- The rotating top of a drone's outrunner motor. It joins the shaft, the magnet ring and the propeller.
- Heights from the upper face of the top bearing's inner ring (19.2 mm outside):
  - Shaft: 15 mm, with an 18 mm head whose underside is at 9 mm.
  - Magnet ring: 80.4 mm bore, 84 mm outside, upper end at 2 mm. The magnets inside its bore reach up to -0.5 mm.
  - Fixed bearing lip: up to 1 mm, between 24 and 34 mm diameter.
  - Fixed coil heads: up to 2.3 mm, between 56 and 73 mm diameter.
  - Propeller hub: sits at 9 mm on a 40 mm foot, with four M3 screws on a 32 mm circle.
- Lift 100 N, torque 3.8 N·m, up to 4,200 rpm.
- The coils need cooling air through this part.
- 600 a year, for outdoor use.

Everything here must run true to the shaft, so the bell is turned from a 6061 billet. The recess and windows are milled afterwards.

The bore is 14.95 mm for a press on the shaft. A narrow boss, 18.8 mm across, reaches down to the bearing's inner ring and touches nothing else. Round it the underside is cut back by 3 mm, which clears the coil heads by 0.7 mm and the bearing lip by 2 mm.

An 80.36 mm spigot centres the magnet ring for gluing, and an 84 mm flange covers its end.

Eight windows let the air through. Between them stand spokes 5 mm wide, 3 mm thick and 15 mm long. The torque puts 100 N at the rim, 12.5 N on each spoke: about 15 MPa even as a plain cantilever.

The middle rises to the propeller's seat. That gives the four M3 threads 6 mm of metal where the spokes' 3 mm would be too little.

The model, in OpenSCAD:

```openscad
// Motor bell. z = 0 is the motor's foot, 23 mm below the upper face of the top bearing's inner ring.

$fn = 192;
eps = 0.01;

MOTOR_D = 84;
HUB_PCD = 32;
MOTOR_WINDOWS = 8;
MAGNET_D = 80.4;
RING_Z = 9;
RING_H = 16;
ROTOR_BEARING = [15, 28, 7, 19.2];  // 6902: bore, outside, width, inner ring
PILOT_H = 3.5;
BEARING_GAP = 5.5;
BEARING_TOP = PILOT_H + 2 * ROTOR_BEARING[2] + BEARING_GAP;
BELL_UNDER = 26;
BELL_TOP = 29;
BELL_BOSS = 32;
BELL_BORE = ROTOR_BEARING[0] - 0.05;

// Eight windows between spokes.
module window_ring(inner, outer, spoke, corner) {
    offset(r = corner) offset(delta = -corner)
        difference() {
            circle(outer);
            circle(inner);
            for (k = [0 : MOTOR_WINDOWS - 1])
                rotate((k + 0.5) * 360 / MOTOR_WINDOWS)
                    translate([0, -spoke / 2])
                        square([outer + 1, spoke]);
        }
}

module bell_profile() {
    r = MOTOR_D / 2;
    spigot = MAGNET_D / 2 - 0.02;
    bore = BELL_BORE / 2;
    top = RING_Z + RING_H;
    polygon([
        [bore + 0.3, BEARING_TOP],
        [spigot - 0.3, BEARING_TOP],
        [spigot, BEARING_TOP + 0.3],
        [spigot, top],
        [r, top],
        [r, BELL_TOP - 1],
        [r - 1, BELL_TOP],
        [21.5, BELL_TOP],
        [20, BELL_BOSS],
        [bore + 0.3, BELL_BOSS],
        [bore, BELL_BOSS - 0.3],
        [bore, BEARING_TOP + 0.3]
    ]);
}

module bell() {
    difference() {
        rotate_extrude() bell_profile();

        // room for the windings
        translate([0, 0, BEARING_TOP - eps])
            linear_extrude(BELL_UNDER - BEARING_TOP + eps)
                difference() {
                    circle(38.6);
                    circle(9.4);
                }

        linear_extrude(BELL_BOSS)
            window_ring(23, 38, 5, 2.8);

        for (a = [0 : 90 : 270])
            rotate(a)
                translate([HUB_PCD / 2, 0, BELL_UNDER - eps])
                    cylinder(d = 3, h = BELL_BOSS - BELL_UNDER + 2 * eps);
    }
}

bell();
```
